- This part continues a small aircraft's fuselage from its front end to a clear camera dome, and carries the dome. It must come off forward, with the dome, to reach the camera.
- Datum: the fuselage's front face, on the nose axis.
- Outside: flush with the body at the datum, where it is 62 wide and 61 high. The dome's base lies 25 ahead, where the outside should be nearly round, about 54 across.
- Dome: 1 mm thick, with a skirt 4 long and 51.1 across at its end.
- Camera bracket behind it: a round rim 47.6 across and 4 thick at the datum. It has two lugs with outer faces at radius 23.8, each with a 1.8 pilot hole for a 2.2 tapping screw (head 4.2). The holes lie 8 ahead of the datum, 45° to either side of straight down.
- The camera's view through the middle stays free.
- Loads: handling knocks. Outdoors, 0 to 40 °C.
- Quantity: 200 a year.

One ring has to blend an oval body into a round dome and centre itself on the bracket. The changing outside rules out turning. Printed PA12 gives it in one piece, standing upright so that the dome's seat comes out round.

A 48 mm bore slides over the 47.6 rim, which centres the collar while the screws only hold it. At the front a rebate 51.2 across and 4.2 deep takes the dome's skirt for gluing. The step down to the bore stops the skirt's end. At the front edge 1.2 to 1.7 mm of wall is left round the rebate, least between the top or bottom and the sides; at the rear there are 6.5 or more.

Each screw passes a 2.5 hole and seats in a 5 mm counterbore at radius 25.5. That leaves 1.5 of nylon under the head and sinks it into the thick rear part. Both screws are underneath, out of the rain of knocks that the front takes, and two of them free the whole nose.

The model, in FreeCAD:

```python
"""Nose collar. Carries the dome, and slides off the camera's bracket with it.

x runs forward and z up; the fuselage's front face lies at x = 337, and the nose axis at y = 0, z = 126.5.
"""

import math
import FreeCAD as App
import Part
from FreeCAD import Vector

SIDES = (1, -1)  # left, right
FORE = Vector(1, 0, 0)
SEAM_DRAFT = 1.5  # of the fuselage's top and bottom, beside its seam
HULL_ROWS = [
    (-712, 151, 197, 23, 2, 3.6), (-690, 149.5, 198.5, 24.5, 2, 5), (-650, 148.5, 199.5, 26.5, 2.1, 6),
    (-560, 145, 200, 32.5, 2.4, 6), (-470, 136, 196, 38.5, 2.6, 6), (-412, 123, 185, 42, 2.8, 6), (-358, 110, 176, 46, 3, 6),
    (-295, 93, 178, 51, 3, 6), (-235, 85, 180, 53, 3, 6), (20, 85, 180, 53, 3, 6), (110, 84, 178, 52, 3, 6),
    (200, 84, 176, 50, 3.2, 6), (257, 86, 171, 45, 3.3, 6), (300, 91, 163, 38, 2.7, 6), (337, 96, 157, 31, 2.3, 6), (364, 99.5, 153.5, 27, 2, 6)]
OVER_HULL = 240  # a height that clears the whole fuselage
NOSE_JOINT = 337
DOME_X = 362
NOSE_Z = 126.5
DOME_R = 25.5
TAPPING_CLEAR = 2.5
COLLAR_BORE, COLLAR_SCREW_X, COLLAR_SCREW_R, COLLAR_SCREW_ANGLE = 48, 345, 25.5, 45


def sin(degrees):
    return math.sin(math.radians(degrees))


def cos(degrees):
    return math.cos(math.radians(degrees))


def tan(degrees):
    return math.tan(math.radians(degrees))


def peg(start, way, d, length):
    """A cylinder from start along way."""
    return Part.makeCylinder(d / 2, length, start, way)


def faired(rows, x):
    """The row at x, on curves through the rows that never overshoot them."""
    rates = [[(v - u) / (b[0] - a[0]) for u, v in zip(a, b)] for a, b in zip(rows, rows[1:])]
    slopes = [rates[0], *([2 * p * q / (p + q) if p * q > 0 else 0 for p, q in zip(a, b)] for a, b in zip(rates, rates[1:])), rates[-1]]
    k = min(max(sum(row[0] <= x for row in rows) - 1, 0), len(rows) - 2)
    h = rows[k + 1][0] - rows[k][0]
    t = (x - rows[k][0]) / h
    return [(1 + 2 * t) * (1 - t) ** 2 * a + t * (1 - t) ** 2 * h * p + t * t * (3 - 2 * t) * b + t * t * (t - 1) * h * q
            for a, b, p, q in zip(rows[k], rows[k + 1], slopes[k], slopes[k + 1])]


def spline(points, first, last):
    """A cubic spline through points at parameters 0, 1, 2..., with these derivatives at its ends."""
    n = len(points) - 1
    poles = [points[0], points[0] + first * (1 / 3), *points[1:-1], points[-1] - last * (1 / 3), points[-1]]
    for _ in range(40):  # settles the inner poles until the curve meets every point
        for i in range(1, n):
            a = 1 / 4 if i == 1 else 1 / 6
            c = 1 / 4 if i == n - 1 else 1 / 6
            poles[i + 1] = (points[i] - poles[i] * a - poles[i + 2] * c) * (1 / (1 - a - c))
    curve = Part.BSplineCurve()
    curve.buildFromPolesMultsKnots(poles, [4] + [1] * (n - 1) + [4], [float(i) for i in range(n + 1)], False, 3)
    return curve


def hull_points(x, start=0):
    """The left half of the section at x, from top to bottom. Top and bottom lean away from the seam, for draft."""
    _, low, high, wide, n, _ = faired(HULL_ROWS, x)
    mid, half = (low + high) / 2, (high - low) / 2
    points = []
    for angle in range(0, 181, 15):
        r = (abs(cos(angle)) ** n + abs(sin(angle)) ** n) ** (-1 / n)
        y = start + (wide - start) * r * sin(angle)
        points.append(Vector(x, y, mid + (half - y * tan(SEAM_DRAFT)) * r * cos(angle)))
    return points


def hull_section(x, start):
    points = hull_points(x, start)
    step = points[1].y - points[0].y
    first, last = [Vector(0, s * step, -step * tan(SEAM_DRAFT)) for s in SIDES]
    return Part.Wire([spline(points, first, last).toShape(), Part.makeLine(points[-1], points[0])])


HULL_STATIONS = [HULL_ROWS[0][0] + k * (HULL_ROWS[-1][0] - HULL_ROWS[0][0]) / 44 for k in (0, 0.5, *range(1, 44), 43.5, 44)]  # half steps keep the ends fair


def hull():
    """The left half of the fuselage's whole outside, from which the collar is cut. It reaches 1 mm past the seam."""
    return Part.makeLoft([hull_section(x, -1) for x in HULL_STATIONS], True, False, False, 8)


def both_halves(half):
    return half.fuse(half.mirror(Vector(0, 0, 0), Vector(0, 1, 0))).removeSplitter()


DOME_SKIRT = 4

x0, x1 = NOSE_JOINT, DOME_X
half = hull().common(Part.makeBox(x1 - x0, 60, OVER_HULL, Vector(x0, 0, 0)))
collar = both_halves(half)
collar = collar.cut(peg(Vector(x0 - 1, 0, NOSE_Z), FORE, COLLAR_BORE, 30))
collar = collar.cut(peg(Vector(x1 - DOME_SKIRT - 0.2, 0, NOSE_Z), FORE, 2 * DOME_R + 0.2, 10))  # rebate for the dome
for s in SIDES:
    way = Vector(0, s * sin(COLLAR_SCREW_ANGLE), -cos(COLLAR_SCREW_ANGLE))
    screw = Vector(COLLAR_SCREW_X, 0, NOSE_Z) + way * COLLAR_SCREW_R
    collar = collar.cut(peg(screw, way, 5, 10))
    collar = collar.cut(peg(screw, way * -1, TAPPING_CLEAR, 4))

result = collar
Part.show(result)
```
